A rolling camera stand has three legs of mild steel box section, 100 mm high and 75 mm wide with 4 mm walls. A 10 mm star-shaped plate lies on top of the legs and another lies under them. This part sits upright in a leg, 125 or 235 mm from the stand's centre, and joins the leg to both plates.

- From above comes an M16 screw that reaches 22 mm past the plate.
- From below comes an M12 screw that reaches 20 mm past its plate.
- Both plates must lie flat on the leg.
- The leg's top and bottom walls each have a 32.4 mm hole for this part, chamfered 3 mm on the outside to hold the weld.
- With the whole rig, 2.4 kN, on one foot 515 mm out, the inner joint is pulled with 2.4 × 280/110 = 6.1 kN.
- Tightening the screws mustn't squeeze the box.
- The leg is painted afterwards.
- 180 are needed a year.

Two screws must meet in a thin-walled box without crushing it. A solid post between the plates does this: it is exactly as long as the leg is high, 100 mm, so the screws clamp on the post and not on the 4 mm walls.

It is mild steel, because it is welded into both walls of a mild steel leg. Bright bar needs no turning, so the piece is only sawn and tapped. At 32 mm across it leaves 8 mm of metal round the M16 thread.

The M16 thread is 26 mm deep and the M12 thread 24 mm, each 4 mm more than its screw uses. Their core holes run on to 30 and 27.5 mm, which leaves 42.5 mm of solid bar between them. Even if the M12 screw, the weaker of the two, took the whole pull of 6.1 kN, its 84 mm² would see only 73 MPa. The ends are plain, so that the welds can be dressed flush under the plates.

The part in CadQuery (millimetres):

```python
"""Leg boss. Welded through the leg, it takes one screw from each star"""

import cadquery as cq

PITCH = {4: 0.7, 5: 0.8, 6: 1, 8: 1.25, 10: 1.5, 12: 1.75, 16: 2, 20: 2.5, 24: 3}
LEG_HIGH = 100
BOSS_D = 32


def drilled(body, face, d, depth):
    return body.faces(face).workplane(origin=(0, 0, 0)).hole(d, depth)


def tapped(body, face, d, depth):
    """A blind thread, with the core hole that runs on under it."""
    body = drilled(body, face, d, depth)
    return drilled(body, face, d - PITCH[d], depth + 2 * PITCH[d])


boss = cq.Workplane("XY").circle(BOSS_D / 2).extrude(LEG_HIGH)
boss = tapped(boss, ">Z", 16, 26)
boss = tapped(boss, "<Z", 12, 24)

result = boss
```
